- The load-bearing core of the right arm of a hip assist belt, between a slide at the back and the hinge of a hip drive.
- Datum: hinge middle; x outward, y forward, z down.
- Slide block: a 60 x 28 mm face centred at (−57.4, −97.4, −14), running outward and 32 degrees forward, with the core on the wearer's side. Four M2.5 screws, ±25 along and ±11.2 across. A channel 17.7 mm wide runs along the middle of this face; in it the housing's steel rail slides between block and core, with 0.05 mm of play to each. The stop screw and the plunger below act on this rail.
- From the block's centre outward along the slide: an M3 stop screw at 14 mm, and an M4 ball plunger at 8 mm, 5.5 mm lower.
- Hinge yoke: lies on the plane x = 2.5. M3 screws at (y, z) (−26.6, −14.2) and (−38.6, −6.0); 3 mm spring pins at (−25.0, −6.3) and (−40.0, −12.9). The hinge is tilted by 7.5 degrees, so its lug's rear face runs from y −22.7 at z −19.2 to y −20.5 at z −2.8.
- Shell screws, 2.2 mm, pass at (−49, −21) and (−49, −7).
- Load: 60 N fore or aft, 178 mm below the hinge and 12 mm outward; with the leg 40 degrees out, 129 mm below and 124 mm outward.
- Sweat; 500 a year.

The slide face and the yoke face are both flat and stand 58 degrees apart, so one bend in a flat strip joins them. At 500 a year laser and brake need no tooling.

The load is worst with the leg out. Beside the block it then bends the slide leg with 60 × 0.157 = 9.4 N m, or 224 MPa on a 28 x 3 mm section, and twists it with 60 × 0.143 × cos 32° = 7.3 N m, or 93 MPa. Together that is about 275 MPa. Mild steel would yield, so I use 42CrMo4 hardened to 34 HRC, which yields near 900 MPa, and zinc plate it against sweat.

The strip is 28 mm high to match the block, and narrows toward the hinge, where it ends just short of the yoke's lug. The inside bend radius is 6 mm, twice the thickness. Hardening can warp the strip by more than the rail's 0.05 mm of play, so the slide leg's face toward the block is ground flat to 0.02 mm after hardening and before plating. That takes off up to 0.2 mm; at 2.8 mm the stress is 275 × (3 / 2.8)² = 316 MPa, still far below yield. Stop screw and plunger thread straight into the 3 mm plate. The block's and yoke's screws have clearance holes, and the two spring pins take the shear at the yoke.

The model, in CadQuery:

```python
"""Right arm core, about the middle of its hinge.

It is drawn as the left arm's, with x outward, and then mirrored: in the result outward is -x, while y runs forward and z down.
"The frame" is that of the housing at the wearer's back; its x points to the wearer's left.
"""

import math
import cadquery as cq

SLIDE_ANGLE = 32
HINGE_AT, HINGE_TILT = (144, 140, 9.5), 7.5  # middle of the knuckle with the arm pushed in

SLIDE_Z = -4.5  # middle of the arms' stems
SPINE_THICK = 5
WING_AT = -14.6
RAIL_THICK = 4.5
STOP_AT = 110
STOP_D = 3
DETENT_AT = 104
DETENT_Z = 5.5
M3_CLEAR = 3.4

WING_MIDDLE = WING_AT + SPINE_THICK / 2
RAIL_FACE = WING_MIDDLE + RAIL_THICK / 2
BLOCK_PLAY = 0.05
CORE_THICK, CORE_HIGH, CORE_X, CORE_BEND, CORE_AT, CORE_START = 3, 28, -0.5, 6, RAIL_FACE + BLOCK_PLAY, 66
BLOCK_SCREWS = [(place, way * 11.2) for place in (71, 121) for way in (1, -1)]
M25_CLEAR = 2.7
ARM_SCREWS = [(-49, -21), (-49, -7), (-3, -20.6)]
LUGS = ((-20, -14), (14.6, 18.6))
TAIL = (-22, -5.5)
TAIL_SCREWS = [(-24.5, -17.5), (-37.5, -11)]
TAIL_PINS = [(-24, -9.5), (-38, -18)]
TAIL_PIN_D = 3
CORE_Z = SLIDE_Z - HINGE_AT[2]

SIN, COS = math.sin(math.radians(SLIDE_ANGLE)), math.cos(math.radians(SLIDE_ANGLE))
# x runs out along the left slide, y along z, and the normal away from the wearer
SLIDE_PLANE = cq.Plane(origin=(-HINGE_AT[0], -HINGE_AT[1], CORE_Z), xDir=(COS, SIN, 0), normal=(SIN, -COS, 0))


def tilted(y, z):
    tilt = math.radians(HINGE_TILT)
    return y * math.cos(tilt) + z * math.sin(tilt), z * math.cos(tilt) - y * math.sin(tilt)


def stem_point(place, across):
    """A point (x, y) beside the slide, as the pushed-in left arm sees it."""
    return (
        place * COS - across * SIN - HINGE_AT[0],
        place * SIN + across * COS - HINGE_AT[1],
    )


def elbow(across, x):
    """Where a face along the slide meets the one at x."""
    return stem_point((HINGE_AT[0] + x + across * SIN) / COS, across)


def core_end():
    """The core's outline (y, z) ahead of the elbow."""
    top, bottom = CORE_Z - CORE_HIGH / 2, CORE_Z + CORE_HIGH / 2
    return [(-45, top), tilted(LUGS[0][0] - 0.1, TAIL[0]), tilted(LUGS[0][0] - 0.1, TAIL[1]), (-45, bottom)]


def make_left_arm_core():
    outer = elbow(CORE_AT, CORE_X + CORE_THICK)
    inner = elbow(CORE_AT + CORE_THICK, CORE_X)
    end = core_end()
    core = (
        cq.Workplane("XY", origin=(0, 0, CORE_Z))
        .polyline([
            stem_point(CORE_START, CORE_AT),
            outer,
            (CORE_X + CORE_THICK, end[0][0]),
            (CORE_X, end[0][0]),
            inner,
            stem_point(CORE_START, CORE_AT + CORE_THICK),
        ])
        .close()
        .extrude(CORE_HIGH / 2, both=True)
        .edges(cq.selectors.NearestToPointSelector((*inner, CORE_Z)))
        .fillet(CORE_BEND)
        .edges(cq.selectors.NearestToPointSelector((*outer, CORE_Z)))
        .fillet(CORE_BEND + CORE_THICK)
    )
    core = core.union(cq.Workplane("YZ", origin=(CORE_X, 0, 0)).polyline(end).close().extrude(CORE_THICK))

    for d, holes in (
        (2.5, ARM_SCREWS[:2]),
        (M3_CLEAR, [tilted(*p) for p in TAIL_SCREWS]),
        (TAIL_PIN_D, [tilted(*p) for p in TAIL_PINS]),
    ):
        core = core.cut(cq.Workplane("YZ", origin=(-5, 0, 0)).pushPoints(holes).circle(d / 2).extrude(10))

    for d, holes in (
        (STOP_D, [(STOP_AT, 0)]),
        (4, [(DETENT_AT, DETENT_Z)]),
        (M25_CLEAR, BLOCK_SCREWS),
    ):
        core = core.cut(cq.Workplane(SLIDE_PLANE).pushPoints(holes).circle(d / 2).extrude(12))
    return core


result = make_left_arm_core().mirror("YZ")
```
